An operator leads a robot by its wrist and needs five keys under the fingers: one in the middle and four round it. Design the soft cover that they press.

It closes a round plastic bezel, 34 mm in bore and 38 mm outside at its top face, which is our datum. Five push switches stand inside, one on the centre and four on a 10.5 mm radius at 0, 90, 180 and 270°. Their tops lie 2.3 mm below the datum, and each needs 4 N. The circuit board's face is 4.4 mm below the datum.

Keep within a 19.3 mm radius, where a rubber sleeve begins. Splashed water must stay out, the keys must be told apart by touch, and the cover has to come out without tools. One goes on each of 600 robots a year.

Keys, seal and fastening can be one piece if the material is elastic, so this is silicone, pressed and cured. A 1.5 mm sheet covers the bezel and rests on its rim. Below it a skirt, 3 mm deep, is 34.8 mm across in a 34 mm bore. That squeeze of 0.4 mm a side holds the cover and keeps water out, and it can be pulled free by hand. The skirt's lower edge is tapered to start it in the bore.

The keys stand 1.2 mm above the sheet: a 10 mm disc in the middle, and four sectors from 7 to 15 mm in radius. The 2 mm grooves between them can be felt and leave the thin sheet free to bend.

Under each key a 2.6 mm pin reaches down 2 mm. It stops 0.3 mm short of its switch, so fitting the cover doesn't press a key.

The part in FreeCAD (millimetres):

```python
"""Keypad. The bezel's top face, the datum, lies at z = 90, and the keys look up."""

import math
import FreeCAD as App
import Part
from FreeCAD import Vector

RUBBER_GRIP = 0.2
BOARD_THICK = 1.6
SMALL_TOP = 84
BEZEL, BEZEL_BORE, BEZEL_TOP, KEYPAD_THICK = 19, 17, 90, 1.5
BUTTON_CIRCLE = 10.5
SWITCH_HIGH = 2.1
Z = Vector(0, 0, 1)


def sin(angle):
    return math.sin(math.radians(angle))


def cos(angle):
    return math.cos(math.radians(angle))


def polar(r, angle, z=0):
    return Vector(r * cos(angle), r * sin(angle), z)


def spaced(count, shift=0):
    return [(k + shift) * 360 / count for k in range(count)]


def turned(profile):
    """The solid of revolution about z of a closed run of (radius, z)."""
    points = [Vector(r, 0, z) for r, z in profile]
    return Part.Face(Part.makePolygon(points + points[:1])).revolve(Vector(0, 0, 0), Z, 360)


face, switch = BEZEL_TOP + KEYPAD_THICK, SMALL_TOP + BOARD_THICK + SWITCH_HIGH + 0.3
grip = BEZEL_BORE + 2 * RUBBER_GRIP
body = turned([(0, BEZEL_TOP), (BEZEL_BORE - 1.5, BEZEL_TOP), (BEZEL_BORE - 1.5, BEZEL_TOP - 3), (BEZEL_BORE - 0.2, BEZEL_TOP - 3),
               (grip, BEZEL_TOP - 2.2), (grip, BEZEL_TOP), (BEZEL, BEZEL_TOP), (BEZEL - 0.5, face), (0, face)])

origin = Vector(0, 0, face)
keys = Part.makeCylinder(15, 1.2, origin).cut(Part.makeCylinder(7, 1.2, origin))
keys = keys.rotated(Vector(0, 0, 0), Z, 45)  # the seams fall in a slot
for angle in (45, 135):
    slot = Part.makeBox(2 * BEZEL, 2, 1.2, Vector(-BEZEL, -1, face))
    keys = keys.cut(slot.rotated(Vector(0, 0, 0), Z, angle))
middle = Part.makeCylinder(5, 1.2, origin)

places = [Vector(0, 0, switch)] + [polar(BUTTON_CIRCLE, a, switch) for a in spaced(4)]
plungers = [Part.makeCylinder(1.3, BEZEL_TOP - switch, p) for p in places]

result = body.multiFuse(keys.Solids + [middle] + plungers).removeSplitter()
Part.show(result)
```
